- Closes the motor end of a sealed conveyor drive, and carries the rotor's floating bearing and its angle sensor. Datum: rotor axis and joint face, depths counted into the motor.
- Housing: end face 127 mm wide, reaching 61 mm below and 67 mm above the axis; 114 mm bore, open at the joint; pockets break its wall there, but leave it whole at the top from 55 to 125°, for 19 mm at either side and for 24 mm at the bottom. Eight M6 screws on a 123 mm circle, at -55.5, -26, 26.5 and 48.5° from horizontal, and mirrored.
- Bearing: 40 × 12 mm, 8 to 20 mm deep, with a spring washer 1.5 mm high behind it. It carries 350 N radially. The motor's air gap is 0.7 mm.
- Sensor board: 31 mm round, its back 2 mm outside the joint, two M2.5 screws 11 mm either side of the axis. Its lead leaves upward through a 6 mm grommet.
- Seal: rubber ring along the edge, 2.5 mm wide, 1.5 mm thick, to be squeezed by a fifth.
- Hosed down, IP65. 20,000 a year.

The bearing must run true to the stator's bore, because the air gap is only 0.7 mm. A spigot of 113.94 mm enters the 114 mm bore, so the cover can sit only about 0.04 mm off centre. Spigot and bearing seat are cut in one clamping.

At 20,000 a year the cover is die cast in A380 with a 4 mm wall. The spigot is five lugs, 7 mm wide and 3.5 mm high, not a full ring, so less is machined. Thin ribs tie the bearing boss to the wall.

The seat is 13.5 mm deep: 12 for the bearing and 1.5 for the spring washer. A 6 mm hole through the top of the boss takes the sensor's lead out behind the bearing. Its axis lies only 2.5 mm above the joint face, so a drill coming in straight would cut 0.5 mm into the rim's land. The hole is therefore tipped by 2°, with the drill's shank raised off the rim, and the drill clears the land by 0.9 mm.

Round the edge, a rebate 1.2 mm deep squeezes the 1.5 mm ring by a fifth, while the land inside it bolts metal to metal. Each screw has a raised pad, 14.5 mm across, for its sealing washer.

The part in CadQuery (millimetres):

```python
"""Motor cover. The rotor's axis lies along y at x = 0, z = 177; the joint face is y = 10, and y grows into the motor."""

from math import acos, asin, atan, cos, degrees, radians, sin, tan
import cadquery as cq

MOTOR = (0, 177)


def around(centre, radius, angle):
    return (centre[0] + radius * cos(radians(angle)), centre[1] + radius * sin(radians(angle)))


def both_sides(places):
    return [(side * x, v) for x, v in places for side in (-1, 1)]


def mirrored(angles):
    return [a for angle in angles for a in (180 - angle, angle)]


B6203 = (17, 40, 12, 24.4)
WALL = 4.5
STOCK = 0.5
GASKET_GAP = 1.2
GASKET_WIDTH = 2.5
Y_FRONT = 10
Z_BARREL = 116
Z_KINK = 144
Z_SHOULDER = 221
Z_CROWN = 244
SIDE = 63.5
SIDE_TOP = 61.5
BOX = 65
BARREL_R = 71.5
BARREL_FLAT_R = 14
CREASE_R = 24
SHOULDER_R = 10
MOTOR_BOLT_R, MOTOR_BOLT_ANGLES = 61.5, mirrored((-55.5, -26, 26.5, 48.5))
MOTOR_BOLTS = [around(MOTOR, MOTOR_BOLT_R, a) for a in MOTOR_BOLT_ANGLES]
MOTOR_PAD = (14.5, 1)  # under each tie bolt's head: diameter and height
TIE_BOSS = 13
TIE_HOLE = 6.6
STATOR_D = 114
BOSS_WALL, SHOULDER = 3.8, 2  # of the bearing seats
M2_5 = (2.5, 0.45, 5.2, 6)
DRILL_POINT, LEAD_IN = 140, 0.5
MOTOR_COVER_WALL, SPIGOT, SPIGOT_WALL, SPIGOT_PLAY = 4, 3.5, 2.5, 0.06
SPIGOT_LUGS, SPIGOT_LUG = (0, 70, 110, 180, 270), 7  # angles and width
RIM_LUGS = ((0, 180, 270), 18)  # those that stand close to the rim are tied to it
Y_ENCODER, Y_ENCODER_LEAD, Y_WAVE, Y_FREE_BEARING = 8, 12.5, 16.5, 18
ENCODER_POSTS = both_sides([(11, MOTOR[1])])
ENCODER_LEAD_D = 6
ENCODER_LEAD_LEAN = 2  # degrees, so that the drill clears the rim's land


def across(y):
    """The plane square to the shafts at y. Its x and y are the product's x and z, and it faces the front."""
    return cq.Workplane("XZ", origin=(0, y, 0))


def turned(points, y, x=MOTOR[0], z=MOTOR[1]):
    """The profile (radius, height above y), revolved about a line along y."""
    return (
        cq.Workplane("XY", origin=(x, y, z))
        .polyline(points)
        .close()
        .revolve(360, (0, 0, 0), (0, 1, 0))
    )


def post(d, top, foot, draft, x=MOTOR[0], z=MOTOR[1]):
    """A boss whose top, d across, lies at y = top; it widens toward its foot."""
    r = d / 2 + abs(top - foot) * tan(radians(draft))
    return turned([(0, top), (d / 2, top), (r, foot), (0, foot)], 0, x, z)


def tapped(thread, y, x, z):
    d, pitch, depth, drilled = thread
    core = (d - pitch) / 2
    tip = -drilled - core / tan(radians(DRILL_POINT / 2))
    return turned([(0, 1), (d / 2, 1), (d / 2, -depth), (core, -depth), (core, -drilled), (0, tip)], y, x, z)


def seat(d, depth, y, lead=LEAD_IN):
    """A bore from y down, with its lead-in."""
    return turned([(0, 1), (d / 2 + lead, 1), (d / 2 + lead, 0), (d / 2, -lead), (d / 2, -depth), (0, -depth)], y)


def cored_seat(d, depth, deeper, y):
    """A bearing seat as cast: stock on wall and shoulder, and a narrower pocket under it."""
    r, slope = d / 2 - 0.3, tan(radians(2))
    low = d / 2 - SHOULDER
    return turned(
        [
            (0, 0),
            (r, 0),
            (r - depth * slope, STOCK - depth),
            (low, STOCK - depth),
            (low - deeper * slope, -depth - deeper),
            (0, -depth - deeper),
        ],
        y,
    )


def rounded(wire, height, radius):
    """Rounds the corners of an outline that lie at the height."""
    return wire.fillet2D(radius, [v for v in wire.Vertices() if abs(v.Center().y - height) < 1])


def motor_cover_outline(inset=0):
    """The barrel's round underside with its flat, the leaning sides and the crown."""
    lean = atan((SIDE - SIDE_TOP) / (Z_SHOULDER - Z_KINK))
    reach = (SIDE - (MOTOR[1] - Z_KINK) * tan(lean)) * cos(lean)  # from the motor's axis to a side
    flat_x, flat_z = around(MOTOR, BARREL_R, degrees(asin((Z_BARREL - MOTOR[1]) / BARREL_R)))
    crease_x, crease_z = around(MOTOR, BARREL_R, degrees(lean - acos(reach / BARREL_R)))
    wire = (
        cq.Workplane("XY")
        .moveTo(flat_x, flat_z)
        .threePointArc(around(MOTOR, BARREL_R, -45), (crease_x, crease_z))
        .lineTo(SIDE_TOP, Z_SHOULDER)
        .threePointArc((0, Z_CROWN), (-SIDE_TOP, Z_SHOULDER))
        .lineTo(-crease_x, crease_z)
        .threePointArc(around(MOTOR, BARREL_R, -135), (-flat_x, flat_z))
        .close()
        .val()
    )
    wire = rounded(wire, flat_z, BARREL_FLAT_R)
    wire = rounded(wire, crease_z, CREASE_R)
    wire = rounded(wire, Z_SHOULDER, SHOULDER_R)
    if inset:
        wire = wire.offset2D(-inset)[0]
    return cq.Sketch().face(wire)


def spokes(angles, width, start, end, top, height, draft, corner=1):
    """Bars that point away from the motor's axis. Their tops lie at y = top; they widen toward their feet."""
    wider = height * tan(radians(draft))
    foot = (
        cq.Sketch()
        .rect(end - start + 2 * wider, width + 2 * wider)
        .vertices()
        .fillet(corner + wider)
    )
    plane = cq.Plane(
        origin=((start + end) / 2, top - height, MOTOR[1]), xDir=(1, 0, 0), normal=(0, 1, 0)
    )
    bar = cq.Workplane(plane).placeSketch(foot).extrude(height, taper=draft)
    return [bar.rotate((0, 0, MOTOR[1]), (0, -1, MOTOR[1]), a) for a in angles]


rim, end, inner, top = Y_FRONT + STOCK, Y_FREE_BEARING + B6203[2], STATOR_D / 2 - SPIGOT_WALL, Y_FRONT + SPIGOT
spigot = (STATOR_D - SPIGOT_PLAY) / 2

skin = (
    across(rim)
    .placeSketch(motor_cover_outline())
    .extrude(rim, taper=2)
    .faces("<Y")
    .edges()
    .fillet(1)
)
# A pad under each screw; the outer ones end at the cover's edge.
within = across(1).placeSketch(motor_cover_outline(0.6)).extrude(MOTOR_PAD[1] + 2, taper=5)
for x, z in MOTOR_BOLTS:
    skin = skin.union(post(MOTOR_PAD[0], -MOTOR_PAD[1], 1, 25, x, z).intersect(within))

# The inside carries the spigot's lugs, the boss of the floating bearing and the encoder's posts.
pocket = (
    across(rim)
    .placeSketch(motor_cover_outline(WALL))
    .extrude(rim - MOTOR_COVER_WALL, taper=4)
    .faces("<Y")
    .edges()
    .fillet(1)
)
cover = skin.cut(pocket)
for angles, width in ((MOTOR_BOLT_ANGLES, TIE_BOSS), RIM_LUGS):
    for boss in spokes(angles, width, inner + 1, BARREL_R + 5, rim, rim - MOTOR_COVER_WALL + 1, 4, 3):
        cover = cover.union(boss.intersect(skin))
for lug in spokes(SPIGOT_LUGS, SPIGOT_LUG, inner, STATOR_D / 2 + 0.4, top, top - MOTOR_COVER_WALL + 1, 3):
    cover = cover.union(lug)
for rib in spokes(SPIGOT_LUGS, 2.5, B6203[1] / 2, BARREL_R, rim - 1, rim - MOTOR_COVER_WALL, 6):
    cover = cover.union(rib.intersect(skin))
cover = cover.union(post(B6203[1] + 2 * BOSS_WALL - 1, end, 1, 1.5))
cover = cover.cut(cored_seat(B6203[1], end - Y_WAVE, Y_WAVE - MOTOR_COVER_WALL, end))
for x, z in ENCODER_POSTS:
    cover = cover.union(post(5.5, Y_ENCODER, 3, 5, x, z))

face = [
    (spigot, Y_FRONT),
    (2 * spigot, Y_FRONT),
    (2 * spigot, top + 1),
    (spigot - LEAD_IN - 1, top + 1),
    (spigot, top - LEAD_IN),
]
cover = cover.cut(turned(face, 0))
land = across(Y_FRONT).placeSketch(motor_cover_outline(GASKET_WIDTH)).extrude(GASKET_GAP)
gasket = (
    across(Y_FRONT)
    .center(0, (Z_BARREL + Z_CROWN) / 2)
    .rect(2 * (BOX + 1), Z_CROWN - Z_BARREL + 4)
    .extrude(GASKET_GAP)
    .cut(land)
)
cover = cover.cut(gasket)
cover = cover.cut(seat(B6203[1], end - Y_WAVE, end))
for x, z in ENCODER_POSTS:
    cover = cover.cut(tapped(M2_5, Y_ENCODER, x, z))
cover = cover.cut(
    across(Y_FRONT).pushPoints(MOTOR_BOLTS).circle(TIE_HOLE / 2).extrude(Y_FRONT + MOTOR_PAD[1] + 1)
)
# The lead's hole leans about the middle of the boss's wall.
z_lead = MOTOR[1] + 21
lead_hole = (
    cq.Workplane("XY", origin=(MOTOR[0], Y_ENCODER_LEAD, z_lead - 7))
    .circle(ENCODER_LEAD_D / 2)
    .extrude(16)
    .rotate((0, Y_ENCODER_LEAD, z_lead), (1, Y_ENCODER_LEAD, z_lead), -ENCODER_LEAD_LEAN)
)
cover = cover.cut(lead_hole)

result = cover
```
